Two upright guide rods, 8 mm g6, each need a holder at the foot, on a deck, and an identical one at the head, under a top plate. That makes 80 a year.

Take the rod's axis at the plate's face as datum, x forward. Both plates are 6 mm thick and have clearance holes for 2.9 x 13 mm tapping screws at x 13, y ±6, driven from the far side. The top plate's edge is only 2 mm behind the axis. At the foot a motor stands 33 mm in front of the axis. The rod's end reaches the plate, and a screw through the deck takes any pull along it.

What remains is side load. When the lift stalls against its stop, 375 N acts 55 mm off the rod, and with 338 mm between the plates, and so about 320 mm between the middles of the holders, that gives about 65 N at each holder.

The top plate ends almost at the rod, so both screws have to sit in front of it. That gives a lopsided flange, 27 x 22 mm, from 8.5 mm behind the axis to 18.5 mm in front, well short of the motor. One shape serves both ends.

It is printed in PETG, standing on its flange. Printed holes are not true enough for a guide rod, so the 8 mm seat is reamed right through, with a 0.5 mm lead-in.

A 15 mm boss makes the seat 14 mm long. The side load then presses with 65 / (8 · 14) = 0.6 MPa, which PETG holds without creeping. The flange is 8 mm thick: the screws come through 6 mm of plate and have 7 mm left to bite in the 2.3 mm pilot holes.

CAD program (build123d, mm):

```python
"""Rod holder."""

from build123d import *

UP, DOWN = (0, 0, 1), (0, 0, -1)
BOTH = (-1, 1)
CUT = Mode.SUBTRACT
PILOT = 2.3
LEAD_IN = 0.5
ROD_D = 8
HOLDER_H, HOLDER_SCREW = 14, (13, 6)


def seat(point, way=UP, x=None):
    """A place whose z axis points along way."""
    return Location(Plane(point, x_dir=x, z_dir=way))


def boss(d, start, way, length, mode=Mode.ADD):
    with Locations(seat(start, way)):
        Cylinder(d / 2, length, align=(Align.CENTER, Align.CENTER, Align.MIN), mode=mode)


def cone(d0, d1, start, way, length, mode=Mode.ADD):
    with Locations(seat(start, way)):
        Cone(d0 / 2, d1 / 2, length, align=(Align.CENTER, Align.CENTER, Align.MIN), mode=mode)


def bore(d, mouth, way, depth, lead=0, point=False):
    """A hole, with a lead-in chamfer and a 118 degree drill point if asked for."""
    boss(d, mouth, way, depth, CUT)
    if lead:
        cone(d + 2 * lead, d, mouth, way, lead, CUT)
    if point:
        cone(d, 0, Vector(mouth) + Vector(way) * depth, way, 0.3 * d, CUT)


def holes(d, points):
    """Round holes in the sketch at hand."""
    with Locations(*points):
        Circle(d / 2, mode=CUT)


with BuildPart() as holder:
    with BuildSketch():
        with Locations((5, 0)):
            RectangleRounded(27, 22, 6)
        holes(PILOT, [(HOLDER_SCREW[0], s * HOLDER_SCREW[1]) for s in BOTH])
    extrude(amount=8)
    boss(15, (0, 0, 0), UP, HOLDER_H)
    bore(ROD_D, (0, 0, HOLDER_H), DOWN, HOLDER_H, LEAD_IN)

result = holder.part
```
